The suction nozzle of a robot screwdriver has to be held exactly under the bit. Design the bracket between nozzle and carriage. Origin: on the bit's axis, at the level of the nozzle's shoulder.

The carriage offers a vertical face 82 behind the axis, 24 wide, from height 48 up. Two M4 screws come through it from behind at heights 57 and 73, and two 4 mm pins stand out by 6: seen from the carriage, one at 52 and 7 to the right, the other at 78 and 7 to the left. The nozzle's M14 spigot rises 13.5 above its shoulder and takes a nut 4 high and 19 across flats. Fitters need 0.75 mm of sideways adjustment each way. The chuck's nose, 15 across, comes down to height 38. A crash can push the nozzle up with 200 N. We make 120 a year.

The bracket must reach under the chuck and hold its place, so it is one L-shaped piece of 6061-T6, 22 wide, milled and anodised, with no joint to shift.

The foot is 13 deep and thins to 9 at the eye. Eye and nut then take 13 of the spigot's 13.5 mm. The eye is 15.5 in diameter, which gives the M14 spigot 0.75 each way before the nut locks it.

The upright leg is 16 thick below the carriage's face and 23 where it bolts on. A crash of 200 N acts 67 mm from its middle: 13,400 N mm on 939 mm³ is 14 MPa. Radii of 27 outside and 14 inside carry the section round the bend without a notch.

The rear has two M4 threads 10 deep and two blind pin holes 7 deep. The pins set the bracket's place, so it returns there after service.

The model, in build123d:

```python
"""Nozzle arm. The bit's axis stands at x = 285 and the nozzle's shoulder at z = -1; x points away from the carriage, z up."""

import math
from build123d import *

PITCH = {3: 0.5, 4: 0.7, 5: 0.8, 6: 1, 8: 1.25, 16: 2}  # ISO 261, coarse
DOWEL_DEEP = 7
DOWN = (Align.CENTER, Align.CENTER, Align.MAX)
CUT = Mode.SUBTRACT
PX = (1, 0, 0)
NX = (-1, 0, 0)
NZ = (0, 0, -1)


def facing(way, points):
    """Seats for holes and their screws: at each point, with z out of the work along way."""
    return [Location(Plane(point, z_dir=way)) for point in points]


def below(z, points):
    return facing(NZ, [(x, y, z) for x, y in points])


def sunk(seats, depth):
    return [seat * Pos(0, 0, -depth) for seat in seats]


LINK2_L = 285
MAST_Z1 = 355
CARRIAGE_X1 = 203
SPINE_ZS = (47, MAST_Z1)
NOZZLE_ARM_HALF, NOZZLE_ARM_ZS, NOZZLE_ARM_TOP, NOZZLE_LEG_XS, NOZZLE_ARM_X1 = 11, (-1, 12), 81, (210, 226), 298
NOZZLE_ARM_SCREWS, NOZZLE_ARM_DOWELS = [(0, z) for z in (56, 72)], [(-7, 51), (7, 77)]
NOZZLE_EYE_D = 15.5
NOZZLE_EYE_T = 9
NOZZLE_EYE_X0 = 270


def slab(points, thickness, plane=Plane.XY, mode=Mode.ADD):
    """An outline of corners (x, y) or (x, y, radius), extruded along the plane's normal."""
    with BuildSketch(plane) as outline:
        with BuildLine():
            Polyline(*[p[:2] for p in points], close=True)
        make_face()
        for x, y, radius in (p for p in points if len(p) == 3):
            fillet(outline.vertices().sort_by_distance((x, y, 0))[0], radius)
    extrude(outline.sketch, amount=thickness, dir=plane.z_dir, mode=mode)


def drill(seats, d, depth):
    with Locations(*seats):
        Cylinder(d / 2, depth, align=DOWN, mode=CUT)


def drill_blind(seats, d, depth):
    """A hole that ends in the point of a 118 degree drill."""
    drill(seats, d, depth)
    with Locations(*sunk(seats, depth)):
        Cone(0, d / 2, d / 2 * math.tan(math.radians(31)), align=DOWN, mode=CUT)


def tap_blind(seats, m, depth):
    drill(seats, m, depth)
    drill_blind(seats, round(m - PITCH[m], 1), depth + 3 * PITCH[m])


def at_x(x, points, way=PX):
    return facing(way, [(x, y, z) for y, z in points])


(z0, z1), (x0, x1), top, eye = NOZZLE_ARM_ZS, NOZZLE_LEG_XS, NOZZLE_ARM_TOP, NOZZLE_ARM_ZS[0] + NOZZLE_EYE_T
with BuildPart() as arm:
    slab([(CARRIAGE_X1, top), (CARRIAGE_X1, SPINE_ZS[0]), (x0, SPINE_ZS[0], 5), (x0, z0, 27), (NOZZLE_ARM_X1, z0, 2), (NOZZLE_ARM_X1, eye, 2), (NOZZLE_EYE_X0, eye, 5),
          (NOZZLE_EYE_X0 - (z1 - eye), z1, 2), (x1, z1, 14), (x1, top, 2)], 2 * NOZZLE_ARM_HALF, Plane.XZ.offset(-NOZZLE_ARM_HALF))
    drill(below(z0, [(LINK2_L, 0)]), NOZZLE_EYE_D, NOZZLE_EYE_T)
    tap_blind(at_x(CARRIAGE_X1, NOZZLE_ARM_SCREWS, NX), 4, 10)
    drill_blind(at_x(CARRIAGE_X1, NOZZLE_ARM_DOWELS, NX), 4, DOWEL_DEEP)

result = arm.part
```
